Fixed nut and guide for a fine stainless adjusting screw that a knob turns. Measure from the outer face of its bracket, positive toward the knob.

1. The bracket is 13 mm thick with a 9.525 mm bore. A nut behind it is 5 mm thick, threaded 9.5 x 0.635.
2. The screw has a 6.95 mm plain spindle on the inner side, a 6.75 mm shoulder facing the knob, then a 1.5 mm undercut and a 1/4-40 thread. It is put in from the inner side.
3. The screw moves 12.7 mm each way from the middle and must stop on this part at both ends. At the middle its shoulder is at +6.1 mm and the floor of the knob's skirt at +41.5 mm.
4. The skirt's bore is 13 mm.
5. A forced knob gives 1.4 kN of thrust at a stop.
6. The spindle must not wobble under side knocks; 0.05 mm of play is allowed.

Need: 200 a year.

The two stops set the lengths. Going in, the knob's floor arrives at 41.5 - 12.7 = 28.8 mm, so the barrel is 28.8 mm long. Coming out, the shoulder arrives at 6.1 + 12.7 = 18.8 mm. There the 7 mm guide bore ends and the smaller thread begins.

That leaves 10 mm of 1/4-40 thread, of which the screw's undercut takes 1.5 mm at the outer stop. At 1.4 kN the shear is then about 1,400 / (π x 5.9 x 8.5 x 0.5) = 18 MPa. The guide bore is 36.8 mm long with 0.05 mm of play on the spindle, which keeps the screw straight.

The barrel is 12.5 mm across and runs inside the knob's skirt with 0.25 mm all round. The 9.5 mm nose is 18 mm long, enough for the bracket and the nut.

Brass C360 runs on a stainless screw without galling and turns cleanly. Nose, guide bore and both threads are cut in one chucking, so they share an axis. The barrel keeps the diameter of the bar.

The model, in build123d:

```python
"""Bushing."""

from build123d import *

EDGE = 0.4  # chamfer of small turned pieces
TRAVEL = 25.4
MOUNT_U = 35
MOUNT_T = 13
NOSE_D = 9.5
NUT_T = 5
BARREL_D, BUSH_THREAD_L = 12.5, 10
THREAD_D = 6.35
SPINDLE_D = 7
KNOB_U = 61.5
KNOB_BORE_L = 28
STROKE = TRAVEL / 2
BARREL_L = KNOB_U + KNOB_BORE_L - STROKE - MOUNT_U - MOUNT_T  # going in, the floor of the knob stops on the barrel
LOW, HIGH = (Align.CENTER, Align.CENTER, Align.MIN), (Align.CENTER, Align.CENTER, Align.MAX)


def bore(d, deep):
    """A hole that goes in from each of the current places."""
    Cylinder(d / 2, deep, align=HIGH, mode=Mode.SUBTRACT)


with BuildPart() as bushing:
    Cylinder(BARREL_D / 2, BARREL_L, align=LOW)
    Cylinder(NOSE_D / 2, MOUNT_T + NUT_T, align=HIGH)
    ends = bushing.edges().filter_by(GeomType.CIRCLE).sort_by(Axis.Z)
    chamfer([ends[0], ends[-1]], EDGE)
    Hole(THREAD_D / 2)
    with Locations((0, 0, BARREL_L - BUSH_THREAD_L)):  # guides the spindle, whose shoulder stops at its end
        bore(SPINDLE_D, BARREL_L + MOUNT_T + NUT_T)

result = bushing.part
```
